- Holds the pan shaft of a hanging camera gimbal in its two ball bearings, and sets their light preload.
- It bears on the upper bearing, size 20 x 32 x 7 mm. Only the inner ring may be touched: 23.8 mm outside, while the outer ring starts at 24.0.
- Shaft: M18 x 1 thread, starting 0.5 mm above the bearing.
- Housing bore round the nut: 34 mm. A motor's stator begins 10 mm above the bearing.
- Load: camera and fork, under 1 kg, hang on it; about 50 N in a 5 g landing, plus preload.
- Tightened from above, down the housing's bore.
- Vibration.
- 60 a year.

Fifty newtons on an M18 thread is nothing, so fit and access decide the shape. It is turned and threaded from 7075-T6 bar, with thread and bearing face true to each other.

The face that touches the bearing is a land 23.6 mm across and 1 mm high. It presses on the inner ring only, and holds the wider body 1 mm clear of the outer ring, which stands still while the nut turns.

Above the land the nut grows to 31 mm, 1.5 mm clear of the bore all round. That width is there for the tool: a spanner can't reach the rim inside the housing, so two 2.5 mm holes in the top, 25.6 mm apart, take a pin spanner from above. The nut is 6 mm high, which gives 5.5 mm of thread and leaves 4 mm below the stator. Threadlocker keeps the preload, since a lock nut would take that room.

The model, in FreeCAD:

```python
"""Pan nut. M18 x 1; sets a light preload on both bearings."""

import math
import FreeCAD as App
import Part
from FreeCAD import Vector

PAN_BEARING = (20, 32, 7)
PAN_THREAD = 18


def sin(degrees):
    return math.sin(math.radians(degrees))


def cos(degrees):
    return math.cos(math.radians(degrees))


def ring_of(diameter, count=4, start=45):
    return [(diameter / 2 * cos(start + 360 * k / count), diameter / 2 * sin(start + 360 * k / count)) for k in range(count)]


def half_section(profile):
    """The face that a turned piece's (radius, z) corners enclose."""
    points = [Vector(r, 0, z) for r, z in profile]
    return Part.Face(Part.makePolygon(points + points[:1]))


PAN_BORE = PAN_BEARING[0] / 2
NUT_R = PAN_THREAD / 2
PAN_NUT = [(NUT_R, 0), (PAN_BORE + 1.8, 0), (PAN_BORE + 1.8, 1), (15.5, 1), (15.5, 5.5), (15, 6), (NUT_R, 6)]
SPANNER_HOLES = ring_of(25.6, 2, 0)

nut = half_section(PAN_NUT).revolve(Vector(0, 0, 0), Vector(0, 0, 1), 360)
nut = nut.cut([Part.makeCylinder(2.5 / 2, 3, Vector(x, y, 3)) for x, y in SPANNER_HOLES])

result = nut
Part.show(result)
```
